Job: carry torque along a robot's forearm, from a gearbox to a pinion shaft. Datum: the shoulder on the gearbox's shaft. From there the shaft has a DIN 5480 W14 × 0.8 × 16 spline, 26 mm long. The pinion shaft's shoulder faces it at 611 mm, and that distance can vary by 2.2 mm in all. Its tail points back toward the gearbox: a journal of Ø15.04, 8 mm long, a thinner neck of 9 mm, then a 17 mm spline with 16 hobbed teeth, module 0.8, 25° flanks and Ø14.7 tips. Torque is 12.8 N m, and 32 N m at starts, in both directions, at up to 375 rpm. The part goes in together with the pinion shaft and passes a Ø25 hole on the way. The gearbox must come apart from it without tools. Three in each robot, 900 a year.

The ends do different jobs. At the gearbox the spline slides in grease, which takes up the length error and lets the forearm pull away. At the pinion the tube is pressed 0.04 mm tight on the Ø15.04 journal. That journal centres and holds, and its grip also carries the running torque. The fit's pressure is 206,000 × 0.04 / (2 × 15) × (1 − 15² / 22²) = 147 MPa, which over 7 mm of length holds about 25 N m at a friction of 0.07. The spline behind it takes over if the grip slips, as it may at starts.

The tube is 608 mm long and ends 3 mm off the gearbox's shoulder, more than the 2.2 mm of variation.

It is sawn from 22 × 5 mm tube of 42CrMo4, then bored and broached at both ends and blackened. The outside clears the Ø25 hole by 1.5 mm all round. In torsion the weakest section is the Ø15.3 groove beside the pinion's spline. There 32 N m gives 32,000 × 11 / 17,600 = 20 MPa, so for the torque stiffness counts more than strength. The press fit is what needs the strength: its 147 MPa put 147 × (22² + 15²) / (22² − 15²) = 400 MPa of hoop tension in the tube's end, or about 490 MPa together with the pressure. So the tube is bought quenched and tempered, with a yield point of at least 650 MPa. At 12.8 N m the tube twists by about 0.25°.

Next to each spline a 6 mm groove gives the broach room to run out.

The model, in CadQuery:

```python
"""Drive tube. Its gearbox end lies on z = 0, 3 mm off the shoulder on the gearbox's shaft, and z points to the pinion shaft."""

import math
import cadquery as cq

FOREARM = 1010
LEAD = 0.5  # lead-in chamfers
ELBOW_FRONT = 222
ELBOW_FRONT_WALL = 22
PINION_NEEDLE, PINION_BALL = (22, 30, 13), (17, 30, 7)  # RNA4903, which runs on the shaft itself; 6903
PINION_SHOULDER = -132.5
PINION_PILOT, PINION_RUN_OUT, PINION_SPLINE = (7.5, 8), 9, 17  # the tail: a press seat for the tube, a neck for the hob, and the spline
PINION_SPACER = 40
TUBE, TUBE_SPLINE, TUBE_RELIEF, TUBE_FLOAT = (22, 5), 22, 6, 3  # at the gearbox the spline slides in grease, and the tube ends so far off the shoulder
SPLINE, SPLINE_SHIFT, SPLINE_PLAY = (14, 0.8, 16), 0.2, 0.02  # size, module and teeth
SPLINE_FLANK = {"gearbox": 30, "pinion": 25}  # DIN 5480 at the gearbox; the pinion's end has the flank and the full depth of a gear hob
GEARBOX_SHOULDER = 4


def tan(angle):
    return math.tan(math.radians(angle))


def polar(r, angle):
    return r * math.cos(math.radians(angle)), r * math.sin(math.radians(angle))


def broken(points):
    """The corners of a turned section; a third number chamfers that corner."""
    out = []
    for before, p, after in zip(points[-1:] + points, points, points[1:] + points[:1]):
        if len(p) == 2:
            out.append(p)
        else:
            out += [tuple(p[i] + (q[i] - p[i]) * p[2] / math.dist(p[:2], q[:2]) for i in (0, 1)) for q in (before, after)]
    return out


GEARBOX_X = ELBOW_FRONT - ELBOW_FRONT_WALL
PINION_FLOOR = PINION_SHOULDER - PINION_NEEDLE[2] - PINION_SPACER - PINION_BALL[2]
TUBE_FROM = GEARBOX_X + GEARBOX_SHOULDER + TUBE_FLOAT  # from the elbow's axis, along the forearm
TAIL_Z = PINION_FLOOR - 2.5  # shoulder behind a pinion shaft's circlip
TUBE_LONG = FOREARM + TAIL_Z - TUBE_FROM  # pressed home on its pinion shaft
TUBE_SOCKET = PINION_PILOT[1] + PINION_RUN_OUT
TUBE_SPLINES = {"gearbox": (0, TUBE_SPLINE), "pinion": (TUBE_LONG - TUBE_SOCKET - PINION_SPLINE - 1, TUBE_LONG - TUBE_SOCKET)}
SPLINE_R, SPLINE_PITCH_R = SPLINE[0] / 2, SPLINE[1] * SPLINE[2] / 2
SPLINE_TIP_R, SPLINE_BORE_R = (SPLINE_R - k * SPLINE[1] for k in (0.1, 1))
HOBBED_TIP_R = SPLINE_PITCH_R + SPLINE[1] * (SPLINE_SHIFT + 1)


def spline_sides(end, root, tip, play=0):
    """Three points on each involute flank of a spline, in turn round it; a tooth of the shaft lies on +x."""
    angle = SPLINE_FLANK[end]
    base, thick = polar(SPLINE_PITCH_R, angle)[0], SPLINE[1] * (math.pi / 2 + 2 * SPLINE_SHIFT * tan(angle)) + play
    rolls = [(r, math.acos(min(base / r, 1))) for r in (root, (root + tip) / 2, tip)]
    side = [(r, math.degrees(thick / (2 * SPLINE_PITCH_R) + tan(angle) - math.tan(roll) + roll) - angle) for r, roll in rolls]
    return [[polar(r, 360 * k / SPLINE[2] - way * half) for r, half in side[::way]] for k in range(SPLINE[2]) for way in (1, -1)]


def spline_section(z, end, *radii):
    first, *others = spline_sides(end, *radii)
    section = cq.Workplane("XY", origin=(0, 0, z)).moveTo(*first[0]).threePointArc(*first[1:])
    for start, middle, stop in others:
        section = section.lineTo(*start).threePointArc(middle, stop)
    return section.close()


HUB_SPLINE = {end: (SPLINE_BORE_R - 0.1, tip + 0.1 * SPLINE[1], SPLINE_PLAY) for end, tip in (("gearbox", SPLINE_TIP_R), ("pinion", HOBBED_TIP_R))}


def drive_tube_section():
    r, bore, (_, front), (rear, floor) = TUBE[0] / 2, TUBE[0] / 2 - TUBE[1], *TUBE_SPLINES.values()
    front, rear = front + TUBE_RELIEF, rear - TUBE_RELIEF
    return broken([(SPLINE_BORE_R, 0, 1), (r, 0, LEAD), (r, TUBE_LONG, LEAD), (PINION_PILOT[0], TUBE_LONG, 0.3), (PINION_PILOT[0], floor), (SPLINE_BORE_R, floor, LEAD),
                   (SPLINE_BORE_R, rear), (bore, rear), (bore, front), (SPLINE_BORE_R, front)])


TUBE_GROOVES = {"gearbox": TUBE_SPLINE, "pinion": TUBE_SPLINES["pinion"][0] - TUBE_RELIEF}  # the broach runs out in these


def make_drive_tube():
    tube = cq.Workplane("XZ").polyline(drive_tube_section()).close().revolve(360, (0, 0), (0, 1))
    for end, (z0, z1) in TUBE_SPLINES.items():
        relief = cq.Workplane("XY", origin=(0, 0, TUBE_GROOVES[end])).circle(HUB_SPLINE[end][1] + 0.2).extrude(TUBE_RELIEF)
        tube = tube.cut(relief).cut(spline_section(z0, end, *HUB_SPLINE[end]).extrude(z1 - z0))
    return tube


result = make_drive_tube()
```
